This piece carries a motor's encoder and must come off with it as one unit. Heights run rearward from the motor's rear face, an octagon 87 mm across with a 40 mm bore, an O-ring of 75 x 1.5 in its own groove, M3 threads at x = ±30.6 and M4 threads at (-29.5, 34) and its three quarter turns, which take the encoder cover's screws from behind. Two 8 x 16 x 5 bearings with a 2 mm spacer between them start at 3.5, round a spindle 13 across in front of them; a dust ring of 50.6 / 54.6 with four M2.5 screws on a 53 circle at 45 degrees, and a detector board with M2 screws on a 44.2 circle at -26 and -154 degrees, both rest at 13.5. The cover has a 71 mm bore, the joints must keep out dust and water jets (IP65), and 3,000 are needed a year.

Plate, bearing hub and raised deck in one piece suit pressure die casting in A380; turning on both sides then gives the true faces.

- The octagonal plate is 5.5 thick. A pilot of 39.96, 3.5 long, centres it in the motor's bore.
- The bearing seat is 16.04, which leaves room for adhesive, and ends at a lip of 14 that the 13 mm spindle passes. Seat and deck are cut in the same chucking, so the disc runs true to the detector.
- The deck is a ring at 13.5 with four posts for the M2.5 threads and three rests for the detector board; the outer two rests are tapped M2.
- A rim of 70.6 locates the cover. Outside it, a groove 2.7 wide and 1.56 deep takes a 2 mm O-ring, so the cover closes metal on metal.
- The cover's four screws pass through 4.5 holes, so they clamp this joint as well.

The model, in FreeCAD:

```python
"""Encoder base. It carries the encoder's own bearings, the detector board and the dust ring."""

import FreeCAD as App
import Part
from FreeCAD import Vector
from math import cos, hypot, radians, sin, tan

STOCK = 0.6
GLUE_PLAY = 0.04  # on round seats that are bonded
OCTAGON_AF, OCTAGON_SIDE, OCTAGON_R = 87, 55, 3
COVER_RING = (74, 2)
BASE_T = 5.5
BASE_PILOT, BASE_PILOT_L, BASE_SCREW_X, SPOT_FACE = 40, 3.5, 30.6, 6
DECK, DECK_ID, DECK_OD, BASE_HUB_D = 13.5, 50.6, 54.6, 22  # seat of dust ring and detector board
ENC_BRG_AT, ENC_BRG, SPACER_L = 3.5, (8, 16, 5), 2  # two 688
ENC_BRG_END = ENC_BRG_AT + 2 * ENC_BRG[2] + SPACER_L
ENC_SEAT = ENC_BRG[1] + GLUE_PLAY
POST_PCD = 53
POST_D = 6
DETECTOR_PCD = 44.2
DETECTOR_SPREAD = 64
COVER_ID = 71
COVER_SCREW_AT = (-29.5, 34)

O, X, Z = Vector(0, 0, 0), Vector(1, 0, 0), Vector(0, 0, 1)


def polar(r, angle):
    return r * cos(radians(angle)), r * sin(radians(angle))


def turned(point, angle):
    """A point of a sketch, turned about the axis."""
    c, s = polar(1, angle)
    return point[0] * c - point[1] * s, point[0] * s + point[1] * c


def pinwheel(point):
    return [turned(point, 90 * k) for k in range(4)]


def lean(height, angle):
    return height * tan(radians(angle))


POSTS = pinwheel(polar(POST_PCD / 2, 45))
COVER_HOLES = pinwheel(COVER_SCREW_AT)
BASE_HOLES = [(-BASE_SCREW_X, 0), (BASE_SCREW_X, 0)]
DETECTOR_PADS = [(-90 - DETECTOR_SPREAD, 2.8), (-90, 2), (-90 + DETECTOR_SPREAD, 2.8)]  # angle and radius of the three rests; the outer two are tapped
DETECTOR_HOLES = [polar(DETECTOR_PCD / 2, angle) for angle, _ in DETECTOR_PADS[::2]]


def outline(points):
    """A closed wire from corners (u, v) or (u, v, radius)."""
    spots = [Vector(p[0], p[1], 0) for p in points]
    ends, arcs = [], []
    for i, p in enumerate(points):
        corner = spots[i]
        if len(p) == 3:
            before = (spots[i - 1] - corner).normalize()
            after = (spots[(i + 1) % len(spots)] - corner).normalize()
            half = before.getAngle(after) / 2
            start = corner + before * (p[2] / tan(half))
            end = corner + after * (p[2] / tan(half))
            middle = corner + (before + after).normalize() * (p[2] / sin(half) - p[2])
            ends.append((start, end))
            arcs.append([Part.Arc(start, middle, end).toShape()])
        else:
            ends.append((corner, corner))
            arcs.append([])
    edges = []
    for i, arc in enumerate(arcs):
        edges += [Part.LineSegment(ends[i - 1][1], ends[i][0]).toShape(), *arc]
    return Part.Wire(edges)


def section(points):
    """Half the section of a round piece."""
    return Part.Face(outline([(p[0] / 2, *p[1:]) for p in points])).rotated(O, X, 90)


def tap_holes(points, z, d, pitch, depth):
    """Blind threads, drilled three pitches deeper, down from height z."""
    core, floor = d - pitch, depth + 3 * pitch
    hole = section([(0, 0), (d, 0), (d, -depth), (core, -depth), (core, -floor), (0, -floor - lean(core / 2, 20))]).revolve(O, Z, 360)
    return [hole.translated(Vector(x, y, z)) for x, y in points]


def octagon_corners(grow=0):
    far, near = OCTAGON_AF / 2 + grow, OCTAGON_SIDE / 2 + lean(grow, 22.5)
    return [(*turned(p, 90 * k), OCTAGON_R + grow) for k in range(4) for p in ((far, near), (near, far))]


def pad_outline(radius, z, grow=0):
    """A detector rest on the x axis: round towards the hub, square inside the deck's wall."""
    r, middle, end = radius + grow, DETECTOR_PCD / 2, DECK_ID / 2 + 1 + grow
    nose = Part.Arc(Vector(middle, r, z), Vector(middle - r, 0, z), Vector(middle, -r, z)).toShape()
    sides = Part.makePolygon([Vector(middle, -r, z), Vector(end, -r, z), Vector(end, r, z), Vector(middle, r, z)])
    return Part.Wire([nose, *sides.Edges])


COVER_SPIGOT, COVER_SPIGOT_ID, COVER_SPIGOT_TOP, POST_THREAD, DETECTOR_THREAD = COVER_ID - 0.4, 67.4, BASE_T + 2, 7.5, 6
BASE_FRONT = [(BASE_PILOT - 0.84, -BASE_PILOT_L), (BASE_PILOT - 0.04, 0.4 - BASE_PILOT_L), (BASE_PILOT - 0.04, 0, 0.5), (OCTAGON_AF + 22, 0)]
BASE_REAR = [(COVER_SPIGOT - 0.6, COVER_SPIGOT_TOP), (COVER_SPIGOT, COVER_SPIGOT_TOP - 0.3), (COVER_SPIGOT, BASE_T), (OCTAGON_AF + 22, BASE_T)]
BASE_BORE = [(ENC_BRG[1] + 0.6, ENC_BRG_END), (ENC_SEAT, ENC_BRG_END - 0.3), (ENC_SEAT, ENC_BRG_AT), (ENC_BRG[1] - 2, ENC_BRG_AT), (ENC_BRG[1] - 2, 1)]
COVER_GROOVE_D, COVER_GROOVE_W, COVER_GROOVE_DEPTH = sum(COVER_RING), 2.7, 0.78 * COVER_RING[1]


def base_casting():
    floor, top, hub = ENC_BRG_AT - 1.5, DECK + STOCK, ENC_BRG_END + STOCK

    # plate, with the cover's spigot around a pocket
    plate_h = BASE_T + 2 * STOCK
    plate = Part.makeLoft([
        outline(octagon_corners()).translated(Vector(0, 0, -STOCK)),
        outline(octagon_corners(-lean(plate_h, 2))).translated(Vector(0, 0, plate_h - STOCK)),
    ], True, True)
    spigot = section([(0, BASE_T), (COVER_SPIGOT + 1.6, BASE_T), (COVER_SPIGOT + 1, COVER_SPIGOT_TOP), (0, COVER_SPIGOT_TOP)]).revolve(O, Z, 360)
    pocket = section([(0, BASE_T), (COVER_SPIGOT_ID, BASE_T), (COVER_SPIGOT_ID + 0.6, COVER_SPIGOT_TOP + 1), (0, COVER_SPIGOT_TOP + 1)]).revolve(O, Z, 360)
    body = plate.fuse(spigot).cut(pocket)

    # deck, hub and pilot
    pieces = [
        section([(DECK_ID, BASE_T), (DECK_OD + 0.4, BASE_T), (DECK_OD - 0.2, top), (DECK_ID + 0.8, top)]).revolve(O, Z, 360),
        section([(0, hub), (BASE_HUB_D - 0.8, hub), (BASE_HUB_D, BASE_T), (BASE_HUB_D, 0), (BASE_PILOT + 1.6, 0), (BASE_PILOT + 1, -BASE_PILOT_L - STOCK),
                 (0, -BASE_PILOT_L - STOCK)]).revolve(O, Z, 360),
    ]

    # posts and detector rests
    height = top - BASE_T
    draft = lean(height, 2)
    for x, y in POSTS:
        pieces.append(Part.makeCone(POST_D / 2 + 0.3, POST_D / 2 + 0.3 - draft, height, Vector(x, y, BASE_T)))
    for angle, radius in DETECTOR_PADS:
        pad = Part.makeLoft([pad_outline(radius, BASE_T), pad_outline(radius, top, -draft)], True, True)
        pieces.append(pad.rotated(O, Z, angle))
    body = body.multiFuse(pieces).removeSplitter()

    # hollow corners: all around the pocket's floor, and up the deck's wall beside posts and rests
    corners = []
    for edge in body.Edges:
        heights = [v.Z for v in edge.Vertexes]
        centre = edge.CenterOfMass
        if all(abs(z - BASE_T) < 1e-3 for z in heights):
            corners.append(edge)
        elif (abs(min(heights) - BASE_T) < 1e-3 and abs(max(heights) - top) < 1e-3
              and not isinstance(edge.Curve, Part.Line) and hypot(centre.x, centre.y) > DECK_ID / 2):
            corners.append(edge)
    body = body.makeFillet(0.6, corners)

    # hollow under the hub
    return body.cut(section([(0, -BASE_PILOT_L - 1), (BASE_PILOT - 5, -BASE_PILOT_L - 1), (BASE_PILOT - 6, floor, 1.5), (0, floor)]).revolve(O, Z, 360))


wide, top = BASE_FRONT[-1][0], ENC_BRG_END + 2
base = base_casting()
base = base.cut(section([*BASE_FRONT, (wide, -BASE_PILOT_L - 2), (0, -BASE_PILOT_L - 2), (0, -BASE_PILOT_L)]).revolve(O, Z, 360))
base = base.cut(section([*BASE_REAR, (wide, top), (0, top), (0, 1), *BASE_BORE[::-1], (BASE_HUB_D + 1, ENC_BRG_END), (BASE_HUB_D + 1, DECK), (COVER_SPIGOT - 0.6, DECK)]).revolve(O, Z, 360))

groove_at = Vector(0, 0, BASE_T - COVER_GROOVE_DEPTH)
groove = Part.makeCylinder((COVER_GROOVE_D + COVER_GROOVE_W) / 2, COVER_GROOVE_DEPTH + 1, groove_at)
groove = groove.cut(Part.makeCylinder((COVER_GROOVE_D - COVER_GROOVE_W) / 2, COVER_GROOVE_DEPTH + 1, groove_at))
base = base.cut(groove)

for x, y in COVER_HOLES:
    base = base.cut(Part.makeCylinder(4.5 / 2, BASE_T + 2, Vector(x, y, -1)))
for x, y in BASE_HOLES:
    base = base.cut(Part.makeCylinder(SPOT_FACE / 2, 1, Vector(x, y, BASE_T)))
    base = base.cut(Part.makeCylinder(3.4 / 2, BASE_T + 2, Vector(x, y, -1)))
for hole in tap_holes(POSTS, DECK, 2.5, 0.45, POST_THREAD) + tap_holes(DETECTOR_HOLES, DECK, 2, 0.4, DETECTOR_THREAD):
    base = base.cut(hole)

result = base.removeSplitter()
Part.show(result)
```
